Two drive rails run the length of a competition robot, and we need the piece that ties them together at the rear. The rails are welded aluminium box, 25.4 mm wide and 50.8 mm deep, with their inner faces 534.6 mm apart. Take the middle of your part's underside as datum; that underside is level with the rails' undersides, and its rear face is flush with their ends.

A 1.5 mm pan carrying electronics hangs below. Its three M5 screws come up from underneath on the part's centre line, at 0 and ±190 mm across the robot, and the pan comes off for service. At 10 g the pan's rear edge pulls down with 300 N in all. A side ram can press 3 kN from end to end. It is used indoors. We build one robot a year, with one of these.

The part has to hold the rails square and give the pan three threads. I saw it from 6061-T6 box, 25.4 × 50.8 mm with a 3.2 mm wall and 534.6 mm long, so it butts between the rails and can be welded over their full depth. For a single piece, stock section needs only a saw and a drill.

The side ram is easily carried: 3,000 N over 447 mm² of section is 6.7 MPa.

The wall is settled by the pan screws. Tapped straight into the lower wall, M5 gets four turns of thread in 3.2 mm; a 1.6 mm wall would give two. Each screw pulls with only 100 N at 10 g, so no inserts or nuts are needed inside a tube that nobody can reach after welding. The three holes are drilled in the underside only.

The model, in build123d:

```python
"""Rear member, lying along X across the robot. The origin is the middle of the box, 25.4 mm above the brief's datum."""

from collections import namedtuple
from functools import cache
from build123d import *

Tube = namedtuple("Tube", "length holes wide high wall", defaults=((), 25.4, 25.4, 1.6))
Drilled = namedtuple("Drilled", "x face d tapped", defaults=(False,))
TUBE, DEEP, HEAVY_WALL = 25.4, 50.8, 3.2
RAIL_Y = 280
RAIL_IN = RAIL_Y - TUBE / 2
PAN_REAR_SCREWS = (-190, 0, 190)
REAR_MEMBER = Tube(2 * RAIL_IN, tuple(Drilled(y, "-Z", 5, tapped=True) for y in PAN_REAR_SCREWS), high=DEEP, wall=HEAVY_WALL)
FACES = {"+Y": (0, 1, 0), "-Y": (0, -1, 0), "+Z": (0, 0, 1), "-Z": (0, 0, -1)}


def mouth(spec, hole):
    """Where a hole enters a tube, the way out of that face, and the wall's thickness."""
    out = Vector(FACES[hole.face])
    across = spec.wide if "Y" in hole.face else spec.high
    return Vector(hole.x, 0, 0) + out * across / 2, out, spec.wall


def tube(spec):
    """A length of box section along X, about its middle."""
    with BuildPart() as part:
        with BuildSketch(Plane.YZ):
            Rectangle(spec.wide, spec.high)
            Rectangle(spec.wide - 2 * spec.wall, spec.high - 2 * spec.wall, mode=Mode.SUBTRACT)
        extrude(amount=spec.length / 2, both=True)
        for hole in spec.holes:
            at, out, depth = mouth(spec, hole)
            with Locations(Plane(at, z_dir=out)):
                Hole(hole.d / 2, depth + 1)
    return part.part


@cache
def make_rear_member():
    return tube(REAR_MEMBER)


result = make_rear_member()
```
